This vertical shaft takes the drive of a small cleaning robot from its gearbox down to a swivelling wheel unit. Measure from the shaft's lower end, z = 0.

- A bevel gear with a blind 1.94 mm bore is pressed on from below. Its bore ends at z = 0 and its hub at 5.25.
- The wheel unit's neck turns round the shaft from 5.3 to 11.2, in a 2.2 mm bore.
- The lower gearbox bearing runs from 11.5 to 14.4, the upper from 24.7 to 28.0, both 2.2 mm bores in greased acetal.
- A spur gear with a 1.94 mm bore is pressed on from above and fills 15.7 to 24.4. It must stop at exactly 15.7.

With the motor stalled, the shaft carries 170 mN m between the two gears, and the bevel's teeth push it sideways with 27 N at z = −0.9. It normally turns at 93 rpm. Yearly need: 200,000.

The bores fix the diameter at 2 mm, so strength comes first. At stall the bevel bends it at the neck with 27 × 6.2 = 167 N mm, or 213 N/mm², beside 16 × 170 / (π × 2³) = 108 N/mm² of shear. Cold-drawn low-carbon steel carries both; a plastic shaft would not.

The spur gear needs a firm stop at 15.7, and only 1.3 mm is free between it and the bearing below. I put a collar there, 1 mm thick and 3.6 mm across, from 14.7 to 15.7. That leaves 0.3 mm of end float over the bearing. Turning the whole shaft down from 3.6 mm bar would waste most of the metal. At 200,000 a year, upsetting the collar from 2 mm wire in a header is quicker and leaves no chips.

The shaft is 28 mm long and ends flush with the upper bearing. Both ends have 0.3 mm chamfers, so that they enter the pressed gears without shaving them. The two gear seats are knurled after heading, because a smooth press fit in plastic would slip: at a friction of 0.2, the lower seat's 29 mm² would need a lasting pressure of 170 / (0.2 × 29) = 29 N/mm² to hold the stall torque, and plastic creeps below that. Each knurl has 30 straight ridges, rolled from 0.5 to 4 and from 16.2 to 19.7; the bearing lengths stay smooth. The knurls are 2.05 to 2.1 mm across the crests, drawn at 2.08: enough to bite in the 1.94 mm bores, while the lower one still passes through the 2.2 mm bores of bearing and neck at assembly. Their grooves leave a core of 1.9 mm. Where the lower knurl ends, stall bends that core with 27 × 4.9 = 132 N mm, or 196 N/mm², beside 126 N/mm² of shear: much the same load on the steel as at the neck.

The model, in build123d:

```python
"""Spindle."""

from build123d import *

WALL, PART_WALL = 1.6, 1.4  # large mouldings; small ones
PLAY = 0.2
LEAD_IN = 0.3
SHAFT_D, COLLAR_D, COLLAR_L = 2, 3.6, 1  # steel shafts and pins; a headed collar
WHEEL_R = 14
WELL_Z = 29.6
BORE_FLOOR = 1
CASE_DEEP = 7.6
COVER_DEEP = 3.4
SPLIT_Z = WELL_Z + WALL + PART_WALL + CASE_DEEP
BEARING_H = 1.6
COVER_Z = SPLIT_Z + COVER_DEEP + PART_WALL
GEAR_Z = SPLIT_Z - CASE_DEEP + BEARING_H + PLAY
SPINDLE_GEAR_Z = GEAR_Z + PLAY
CROWN_FACE_Z = 3.9
SPINDLE_Z = WHEEL_R + CROWN_FACE_Z + BORE_FLOOR
KNURL_D, KNURL_L, KNURL_RIDGES, KNURL_GROOVE = 2.08, 3.5, 30, 0.13  # across the crests, 2.05 to 2.1; the grooves are corners of a square with this side
KNURLS_FROM = (0.5, SPINDLE_GEAR_Z - SPINDLE_Z + 0.5)  # in the bevel gear; in the spur gear, above the collar


def turn(profile, at=(0, 0), mode=Mode.ADD):
    """Revolves (radius, z) points about the upright through at."""
    with BuildSketch(Plane(origin=(*at, 0), x_dir=(1, 0, 0), z_dir=(0, -1, 0))) as section:
        Polygon(*profile, align=None)
    return revolve(section.sketch, Axis((*at, 0), (0, 0, 1)), mode=mode)


def shaft_profile(length, collar_z, collar_d=COLLAR_D, body=None):
    """A 2 mm shaft with chamfered ends and a headed collar from collar_z up; body: (diameter, from, to) if its middle is thicker."""
    r, head, c = SHAFT_D / 2, collar_d / 2, 0.2
    mid = body[0] / 2 if body else r
    low, high = ([(r, body[1]), (mid - c, body[1]), (mid, body[1] + c)], [(mid, body[2] - c), (mid - c, body[2]), (r, body[2])]) if body else ([], [])
    collar = [(mid, collar_z), (head - c, collar_z), (head, collar_z + c), (head, collar_z + COLLAR_L - c), (head - c, collar_z + COLLAR_L), (mid, collar_z + COLLAR_L)]
    return [(0, 0), (r - LEAD_IN, 0), (r, LEAD_IN), *low, *collar, *high, (r, length - LEAD_IN), (r - LEAD_IN, length), (0, length)]


SPINDLE_PROFILE = shaft_profile(COVER_Z + BEARING_H + LEAD_IN - SPINDLE_Z, SPINDLE_GEAR_Z - COLLAR_L - SPINDLE_Z)
profile = SPINDLE_PROFILE

with BuildPart() as wire:
    turn(profile)
    for low in KNURLS_FROM:  # the ridges rise out of the wire with tapered ends
        crest, inside, high = KNURL_D / 2, SHAFT_D - KNURL_D / 2, low + KNURL_L
        turn([(0, low), (inside, low), (crest, low + 0.2), (crest, high - 0.2), (inside, high), (0, high)])
        with Locations((0, 0, low + KNURL_L / 2)), PolarLocations(crest, KNURL_RIDGES):
            Box(KNURL_GROOVE, KNURL_GROOVE, KNURL_L, rotation=(0, 0, 45), mode=Mode.SUBTRACT)

result = wire.part
```
